- Hinge pin for the links and the lift actuator of a planting robot; one size serves every place.
- Each fork has two 6 mm steel plates, 32 mm apart, with holes reamed to 16 mm. After welding, the 44 mm over the plates can be up to 1 mm more.
- Between the plates turns a bronze bush, 16.04 mm bore and 30 mm long; at the actuator it is a 16 mm eye of the same length.
- Highest load, at the actuator: 7.5 kN across the pin.
- It must not work loose in vibration, yet come out in the field with simple hand tools.
- Blown sand, some rain.
- Yearly need: 520.

The holes fix the diameter: 15.94 mm slides through the 16 mm plates and turns in the bush. What remains is strength and how it is kept in place.

The bush loads the middle and the plates hold the ends, so the pin bends: 3.75 kN × 11.5 mm = 43 N m. On 398 mm³ that is 108 MPa, and shear is only 19. Heat-treated 42CrMo4 carries it with a wide margin. The pin is turned from bar and zinc plated.

One end has a head, 24 mm across and 5 thick. The other has a groove for a 12 mm E clip, which a screwdriver takes off. The groove starts 45 mm from the head, 1 mm more than the fork's nominal width, so a fork that came out wide still takes its clip. Beyond the groove are 5 mm of full diameter with a 1.5 mm chamfer to find the holes.

The model, in CadQuery:

```python
"""Pivot pin."""

import cadquery as cq

PLATE = 6
PIN = 16
CLEVIS = 32
GRIP = CLEVIS + 2 * PLATE

PIN_FLOAT = 1  # takes up the scatter of a welded fork
CLIP_GROOVE = (12, GRIP + PIN_FLOAT, 1.5)  # DIN 6799 12: diameter, from the head, width

r, (root, start, wide) = PIN / 2 - 0.03, CLIP_GROOVE
pin = (
    cq.Workplane("XZ")
    .polyline([(0, -start - wide - 5), (r, -start - wide - 5), (r, -start - wide), (root / 2, -start - wide), (root / 2, -start), (r, -start),
               (r, 0), (12, 0), (12, 5), (0, 5)])
    .close()
    .revolve(360, (0, 0, 0), (0, 1, 0))
    .faces("<Z").edges().chamfer(1.5)
    .faces(">Z").edges().chamfer(1)
)

result = pin
```
